A fingertip lifts this button to open a server's front cover. It stands on a flat sliding floor, 2.9 mm below the cover's outer face, and moves 6 mm with it along its own length.

The window above is 8.6 mm wide and 23 mm long. At rest, the middle of the floor's opening lies 8.5 mm above the window's lower end and midway across it. The floor has a rectangular through-opening, 7.1 mm across the travel and 6.1 mm along it, 4 mm deep, with free space behind. A plate closes that space 7.5 mm behind the floor at the opening's middle; it leans 15° to the floor across the travel.

Normal force is 4 to 7 N, but someone may shove it with 60 N while the cover is locked. It is fitted from outside, after the cover is closed, and must then stay in. Room air, 10 to 35 °C. Make 40,000 a year.

Since it goes in last and from outside, the button snaps in. I mould it in PC-ABS, tough enough for a shove and for legs that flex once.

The body is 7 x 15.6 mm, which leaves 0.8 mm at each side of the window and 7.4 mm along it for the 6 mm travel. It stands 5 mm proud, enough for a fingertip. It is hollow, with 1.1 mm walls, so the face doesn't sink. The long foot keeps it from tipping under a 60 N shove, and the sides of the legs pass that force on to the floor.

Two legs, 6 mm wide, pass through the opening and hook behind it with 0.6 mm barbs. Slits run 2.7 mm up into the body, so each leg bends over about 6.8 mm instead of 4.1. Pushing in by 0.55 mm then strains it about 2%. The legs end 5.9 mm behind the floor, clear of the leaning plate. The barbs stand outside the body's outline, so the mould can form them in a straight pull.

The part in CadQuery (millimetres):

```python
"""Release button."""

import cadquery as cq

ROOT_R = 0.6
DRAFT = 1
FIT = 0.1
PLAY = 0.2
FLOOR = 2.7  # from the cover's outer face to the back of the fixed wall round the window; the sliding floor runs PLAY behind it
BUTTON_W, BUTTON_H, BUTTON_PROUD, BUTTON_WALL = 7, 15.6, 5, 1.1
LEG_W, LEG_BARB, LEG_TIP, LEG_SEAT, LEG_SLIT = 6, 0.6, 1.8, 4, 1  # the button's snap legs, and the depth of their seat
SLIDER_FACE, LEG_GRIP = FLOOR + PLAY, LEG_SEAT + FIT


def button_form():
    """The button's outside; it stands on the slider at z = 0."""
    outline = cq.Sketch().rect(BUTTON_W, BUTTON_H).vertices().fillet(0.7).reset()
    return (
        cq.Workplane("XY")
        .placeSketch(outline)
        .extrude(SLIDER_FACE + BUTTON_PROUD, taper=DRAFT)
        .faces(">Z")
        .edges()
        .fillet(0.4)
    )


outer, inner = BUTTON_W / 2, BUTTON_W / 2 - BUTTON_WALL

hollow = (
    cq.Workplane("XY")
    .placeSketch(cq.Sketch().rect(2 * inner, BUTTON_H - 2 * BUTTON_WALL).vertices().fillet(ROOT_R).reset())
    .extrude(SLIDER_FACE + BUTTON_PROUD - BUTTON_WALL - PLAY, taper=DRAFT)
    .faces(">Z")
    .edges()
    .fillet(ROOT_R / 2)
)

# slits that let the legs spring
slits = (
    cq.Workplane("YZ")
    .rarray(LEG_W + LEG_SLIT, 1, 2, 1)
    .slot2D(2 * FLOOR, LEG_SLIT, 90)
    .extrude(BUTTON_W, both=True)
)

leg = (
    cq.Workplane("XZ")
    .polyline([
        (inner, 0),
        (inner + FIT, -LEG_GRIP - LEG_TIP),
        (outer - 0.3, -LEG_GRIP - LEG_TIP),
        (outer + LEG_BARB, -LEG_GRIP - 0.4),
        (outer + LEG_BARB, -LEG_GRIP),
        (outer, -LEG_GRIP),
        (outer, 0),
    ])
    .close()
    .extrude(LEG_W / 2, both=True)
)

button = button_form().cut(hollow).cut(slits).union(leg).union(leg.mirror("YZ"))

result = button
```
